- Landing leg for a 610 g racing drone that is often put down hard.
- Datum: z up from the ground, x outward from a plane 0.1 mm outside the body's flat side.
- Body: a 2.6 mm wall with an upright slot 4.8 mm wide, and behind it a pocket 9 mm wide and at least 4 mm deep. Slot and pocket are open from below during assembly, then closed by plates at z 21 and z 30. The plates' edges are flush with the wall. Six upright crush ribs on the wall, two on its inner face, two on its outer face and two in the slot, each reach 0.04 mm into the leg as drawn.
- Underfoot: a self-adhesive rubber pad, 18 x 8 x 0.5 mm, centred 35 mm out.
- Load: 30 N upward at the pad. The leg should give rather than shatter, and must not rattle.
- It must be replaceable without glue or a screw of its own.
- Needed: 12,000 a year. Grass, grit, dry weather.

Giving without shattering points to unfilled nylon, and 12,000 a year pays for a mould.

The leg holds by a T-shaped head, 8.6 mm wide and 2.4 mm thick, that slides up into the slot and is trapped by the plates. Its neck is 4.4 mm wide and 9.08 mm high, so the plates pinch it by 0.04 mm on each face. The wall's six ribs press as deep into head, neck and root and take up the play in the slot, so the leg can't rattle. If the neck took all the bending, 30 N x 37.9 mm over a modulus of 60 mm3 would be 19 MPa. In practice the leg's root also leans on the upper plate's edge.

Outside the body the leg is a truss 10 mm wide: a 1.4 mm web in the middle with 1.3 mm ribs on both sides. All bays open sideways, so the mould parts in the web and needs no slide. The foot is 19.7 mm long, enough for the pad.

CAD program (CadQuery, mm):

```python
"""Leg."""

import cadquery as cq

PLATE_T = 1.5
BLOCK_H = 9
BELLY_Z = 19.5
BLOCK_Z = BELLY_Z + PLATE_T
LAMP_Z = BLOCK_Z + BLOCK_H / 2
DRAFT = 1
LEG_W = 10
FOOT_PAD = (18, 8, 0.5)
LEG_TOP, LEG_KNEE, LEG_RIB_Z, HEEL_X, INSTEP_X, TOE_X, TOE_Z = 31.2, 15.8, 16.8, 25.5, 39.2, 45.2, 2.6
LEG_RIB, LEG_WEB, LEG_NODE_X = 1.3, 1.4, 19
NECK_W, NECK_R, T_WALL, T_HEAD, T_PLAY = 4.4, 0.4, 2.6, (2.4, 8.6), 0.1  # the T-head and the wall that it hooks behind
CRUSH = 0.04
LEAD_IN = 0.3

T_FACE = -T_WALL - 3 * T_PLAY  # the T-head's outer face, from the leg's root

sole, high = FOOT_PAD[2], BLOCK_H + 2 * CRUSH

# the bays between the ribs
frame = (
    cq.Workplane("XY")
    .polyline([(0, LEG_KNEE), (HEEL_X, sole), (INSTEP_X + 2.5, sole), (0, LEG_TOP)])
    .close()
    .offset2D(-LEG_RIB, "intersection")
)
half = LEG_RIB / 2
brace = [
    (LEG_NODE_X - 2 * half, LEG_RIB_Z),
    (HEEL_X - 2 * half, sole),
    (HEEL_X + 0.1, sole),
    (LEG_NODE_X + 0.1, LEG_RIB_Z),
]
bays = (
    cq.Sketch()
    .face(frame.val())
    .push([(0, LEG_RIB_Z)])
    .rect(2 * TOE_X, LEG_RIB, mode="s")
    .reset()
    .polygon([*brace, brace[0]], mode="s")
    .reset()
    .vertices()
    .fillet(0.4)
)

# one half of the leg: the shank runs down to the sole, the toe reaches out of it
shank_x = INSTEP_X + (TOE_Z - sole) * INSTEP_X / (LEG_TOP - TOE_Z)
toe_root = (HEEL_X + INSTEP_X) / 2
shank = (
    cq.Workplane("XZ")
    .polyline([(0, LEG_KNEE), (HEEL_X, sole), (shank_x, sole), (0, LEG_TOP)])
    .close()
    .extrude(LEG_W / 2, taper=DRAFT)
)
toe = (
    cq.Workplane("XZ")
    .polyline([(toe_root, sole), (TOE_X, sole), (TOE_X, TOE_Z), (toe_root, TOE_Z)])
    .close()
    .extrude(LEG_W / 2, taper=DRAFT)
)
pockets = (
    cq.Workplane("XZ", origin=(0, -LEG_W / 2, 0))
    .placeSketch(bays)
    .extrude(-(LEG_W - LEG_WEB) / 2, taper=DRAFT)
)
head = (
    cq.Workplane("XZ")
    .center(T_FACE - T_HEAD[0] / 2, LAMP_Z)
    .placeSketch(cq.Sketch().rect(T_HEAD[0], BLOCK_H).vertices().chamfer(LEAD_IN))
    .extrude(T_HEAD[1] / 2, taper=DRAFT)
)

# the neck, with a round hollow down each side
neck = (
    cq.Workplane("XY", origin=(T_FACE / 2, 0, LAMP_Z - high / 2))
    .rect(4 * T_PLAY - T_FACE, NECK_W + 2 * NECK_R)
    .extrude(high)
    .pushPoints([(0, end * (NECK_W / 2 + NECK_R)) for end in (1, -1)])
    .slot2D(T_PLAY - T_FACE, 2 * NECK_R)
    .cutBlind(high)
)

leg = shank.union(toe).cut(pockets).mirror("XZ", union=True)
result = leg.union(head.mirror("XZ", union=True)).union(neck)
```
